Four telescoping legs set the height of a belt conveyor; design their sliding lower member, 400 a year. Its datum is the top of the 6 mm foot plate on which it stands: an outer tube with a 31 mm square bore slides over it, with its lower end 19 to 272 mm above the datum and its bore closed 627 mm further up, and two M8 screws, 24 and 84 mm above that lower end, clamp it by pressing along the conveyor. Any height in the range must hold, in dry air with wood dust, under 500 N of weight and 100 N along the conveyor at the floor, which is one leg's half of a 200 N push on a single stand.

The leg must slide in a 31 mm bore and clamp at any height, so it is a plain square tube with no holes: 30 mm outside, 2 mm wall, S235. It is sawn to length, welded to its foot and painted. The 0.5 mm of play on each side leaves room for the paint, and the clamp screws take it up by pressing the leg against the opposite wall.

The length is 380 mm. At full height the upper screw bears 272 + 84 = 356 mm above the foot, so 24 mm of tube remains above it. At the lowest setting the leg reaches 380 − 19 = 361 mm into the bore, far short of its closed end.

The push bends the leg most at full height, at the lower screw: 100 × (272 + 24 + 6) = 30.2 N m. With a section modulus of about 1,860 mm³ that is 16 MPa, against a yield of 235 MPa.

The model, in build123d:

```python
"""Inner leg."""

from functools import cache
from build123d import *

INNER_LEG = 30
TUBE_WALL = 2
TUBE_R = 3
INNER_LEG_L = 380


def square_tube(size):
    with BuildSketch() as section:
        RectangleRounded(size, size, TUBE_R)
        RectangleRounded(size - 2 * TUBE_WALL, size - 2 * TUBE_WALL, TUBE_R - TUBE_WALL, mode=Mode.SUBTRACT)
    return section.sketch


@cache
def make_inner_leg():
    with BuildPart() as leg:
        extrude(square_tube(INNER_LEG), INNER_LEG_L)
    return leg.part


result = make_inner_leg()
```
